The dust bin of a robot vacuum slides in from the rear, moving forward. Please design the catch that holds it and that a fingertip releases. One per robot, 50,000 a year.

Heights are from the room's floor, y from the robot's centre, x from the latch's middle.
- The bin has an upright pocket, 22.7 × 8.7 mm at its mouth, z 68, and centred at y −154. Its walls, and those of the slot and notch behind it, each close in by 0.25 mm down to z 44, where the pocket is 22.2 × 8.2 mm. A coil spring of 4.8 mm diameter stands in it from z 36, pushing up with 1.3 N when 25.2 mm long. Downward travel ends at z 44.
- A 2 mm cross pin at y −152.9, z 64 limits the rise.
- Behind the pocket, a slot 15 mm wide leads to a finger notch 22.8 mm wide, from y −159.9 back to the bin's outer curve (174.8 mm radius about the robot's centre, which lies 45 mm to the right of the latch's middle).
- The bin's lid covers pocket and notch from z 68 to 69.8, so the finger comes in from the rear. The hook passes through a hole in the lid, 9.2 mm wide, from y −158.4 to −153.4.
- The robot's fixed edge has its underside at z 70.1 and its front face at y −157.8.

Seals push the bin rearward with about 20 N. The user also pulls the bin out here.

It slides up and down thousands of times in a dusty plastic pocket, so I mould it in acetal, which runs dry.

The body is a cup, 22 × 8 × 16 mm, upside down over the spring. Its length guides it, and its 1.8 mm roof rests under the cross pin.

The hook is 8 mm wide and stands on the roof. It reaches z 72.5 and so overlaps the fixed edge by 2.4 mm; the 3 mm of travel frees it. Its front top slopes at about 45 degrees, so the bin latches when pushed home. The pin also backs the hook from the front. Above it, 20 N × 7.3 mm = 146 N mm on a section 8 × 3.8 mm gives about 8 MPa.

A neck 14 mm wide leads through the slot to a finger pad 2.4 mm thick. A lip along its outer edge rises 3 mm, so that the same fingertip presses and pulls.

The model, in OpenSCAD:

```openscad
// Bin latch. A cup on the spring, under the cross pin. A fingertip presses its pad, and draws the bin out by the pad's lip.
// Here x, like y, runs from the robot's centre, so the latch's middle is at x = -45; z is the height from the floor.

$fn = 96;
RIM_FN = 720;  // for the arcs about the robot's centre
eps = 0.01;

THIN = 1.8;
DRAFT = 0.6;
PLAY = 0.2;
BODY_H = 79;
BIN_X = 58.6;
BIN_R = 174.8;
LINTEL_Z = 70.1;
LATCH = [-45, -154];
LATCH_SIZE = [22, 8, 1.6];
LATCH_NECK = 14;
LATCH_Z = [47, 63];

LATCH_BACK = LATCH[1] - LATCH_SIZE[1] / 2;
HOOK_Y = [LATCH_BACK + PLAY, LATCH[1]];
NOTCH_Y = LATCH_BACK - 1.9;

x = LATCH[0];
low = LATCH_Z[0];
high = LATCH_Z[1];
plate_top = low + 2.4;
lip_top = low + 5.4;
thumb_width = LATCH_SIZE[0] - 2 * PLAY;
thumb_depth = 200 + NOTCH_Y - 0.6;
thumb_at = [x, -200 + thumb_depth / 2];

function narrowing(height) = height * tan(DRAFT);

function latch_plan(grow = 0) = [
    LATCH_SIZE[0] + 2 * grow,
    LATCH_SIZE[1] + 2 * grow,
    max(LATCH_SIZE[2] + grow, 0.3)
];

// A rectangle (wide, high) about a point.
module oblong(size, at) {
    translate(at) square(size, center = true);
}

// A rectangle (wide, high, corner radius) about a point, true at start, drawn up to end and narrowing by the draft.
module prism(size, at, start, end) {
    height = end - start;
    inset = narrowing(height);
    translate([at[0], at[1], start])
        if (len(size) > 2) {
            r = size[2];
            hull()
                for (i = [-1, 1], j = [-1, 1])
                    translate([i * (size[0] / 2 - r), j * (size[1] / 2 - r), 0])
                        cylinder(h = height, r1 = r, r2 = r - inset);
        } else {
            linear_extrude(height, scale = [1 - 2 * inset / size[0], 1 - 2 * inset / size[1]])
                square(size, center = true);
        }
}

module thumb() {
    intersection() {
        oblong([thumb_width, thumb_depth], thumb_at);
        circle(BIN_R - 0.5, $fn = RIM_FN);
    }
}

module lip() {
    start = plate_top - eps;
    inset = narrowing(lip_top - start);
    intersection() {
        rotate_extrude($fn = RIM_FN)
            polygon([
                [BIN_R - 2.3, start],
                [BIN_R - 0.5, start],
                [BIN_R - 0.5 - inset, lip_top],
                [BIN_R - 2.3 + inset, lip_top]
            ]);
        prism([thumb_width, thumb_depth], thumb_at, start, lip_top);
    }
}

module hook() {
    intersection() {
        translate([-BIN_X, 0, 0])
            rotate([90, 0, 90])
                linear_extrude(BIN_X)
                    polygon([
                        [HOOK_Y[0], high - eps],
                        [HOOK_Y[1], high - eps],
                        [HOOK_Y[1] - 0.1, LINTEL_Z - 0.4],
                        [HOOK_Y[0] + 0.8, LINTEL_Z + 2.4],
                        [HOOK_Y[0] + 0.1, LINTEL_Z + 2.4]
                    ]);
        prism([8, 20], LATCH, high - eps, BODY_H);
    }
}

module latch() {
    difference() {
        union() {
            prism(latch_plan(), LATCH, low, high);
            translate([0, 0, low])
                linear_extrude(plate_top - low) {
                    thumb();
                    oblong([LATCH_NECK, 6], [x, LATCH_BACK - 1]);
                }
            lip();
            hook();
        }
        prism(latch_plan(-1.3), LATCH, low - eps, high - THIN);
    }
}

latch();
```
